Please design the loose ring under the inboard ball row of a front wheel bearing. Take the face that stops against the hub's shoulder as zero and measure inboard.

The hub journal is 41.04 mm in diameter and its shoulder 49.9 mm, with a 0.8 mm fillet in the corner between them. At 23 mm the hub's soft end is rolled outward over the ring, out to 52 mm diameter, and clamps it for life. The balls are 12 mm, on a 62 mm circle centred at 8.5, with 35° contact and the shoulder on the inboard side; the contact can climb to about 73°. A slinger with a 59.92 mm bore is pressed on from the inboard end and covers the last 8 mm.

The row carries about 27 kN radially at worst. It runs in grease, behind a seal. Yearly need: 200,000.

This ring is small, at most 9.5 mm thick and loaded by rolling contact in its groove, so I harden it right through: 100Cr6 turned from bearing tube, 61 HRC, ground all over.

The bore is 41.00 mm, which gives 0.04 mm of interference on the journal. The groove has a 6.25 mm radius and climbs to 78°, so the contact stays on it at 73°. At its floor the wall is 4.5 mm, and it is supported by the journal.

Beyond the groove the ring stands at 60 mm, which is both the shoulder and the slinger's seat. A cone 1.2 mm long at the end leads the slinger on. The bore has a 1 mm chamfer at the shoulder end and a 2 mm one at the other, where the rolled metal turns outward.

The model, in FreeCAD:

```python
"""Inner ring. Z is the wheel's axis and points outboard; the brief's zero face lies at z = -45, and inboard is -z."""

from math import cos, radians, sin, tan

import FreeCAD as App
import Part
from FreeCAD import Vector

BALL_D = 12
PITCH_R = 31
CONTACT = 35
ROWS = (-29.5, -53.5)
GROOVE_R, GROOVE_ARC = 6.25, 78  # at the limit of grip a ball's contact reaches 73 degrees
BALL_PRELOAD = 0.004  # each unit's rings are gauged as pressed together, and its balls picked to suit from sizes 0.002 apart
LAND_R = 30
SEAT_R = 20.5
INNER_TOP = -45
RING_END = -68
SEAL_LEAD, SEAL_LEAD_LENGTH = 0.5, 1.2  # the cone that leads the slinger on: its depth and length

# Centre of the raceway's groove
shift, arc = GROOVE_R - BALL_D / 2 + BALL_PRELOAD, radians(GROOVE_ARC)
groove_x = PITCH_R + shift * cos(radians(CONTACT))
groove_z = ROWS[1] + shift * sin(radians(CONTACT))


def raceway(angle):
    """A point of the groove, at an angle from its floor towards its shoulder."""
    return Vector(groove_x - GROOVE_R * cos(angle), 0, groove_z - GROOVE_R * sin(angle))


floor = raceway(0)
groove_end = raceway(arc)
shoulder = groove_end.z - (LAND_R - groove_end.x) / tan(arc)

groove = Part.Arc(floor, raceway(arc / 2), groove_end).toShape()
outline = Part.makePolygon([
    groove_end,
    Vector(LAND_R, 0, shoulder),
    Vector(LAND_R, 0, RING_END + SEAL_LEAD_LENGTH),
    Vector(LAND_R - SEAL_LEAD, 0, RING_END),
    Vector(SEAT_R + 2, 0, RING_END),
    Vector(SEAT_R, 0, RING_END + 2),
    Vector(SEAT_R, 0, INNER_TOP - 1),
    Vector(SEAT_R + 1, 0, INNER_TOP),
    Vector(floor.x, 0, INNER_TOP),
    floor,
])
profile = Part.Face(Part.Wire([groove] + outline.Edges))

result = profile.revolve(Vector(0, 0, 0), Vector(0, 0, 1), 360)
Part.show(result)
```
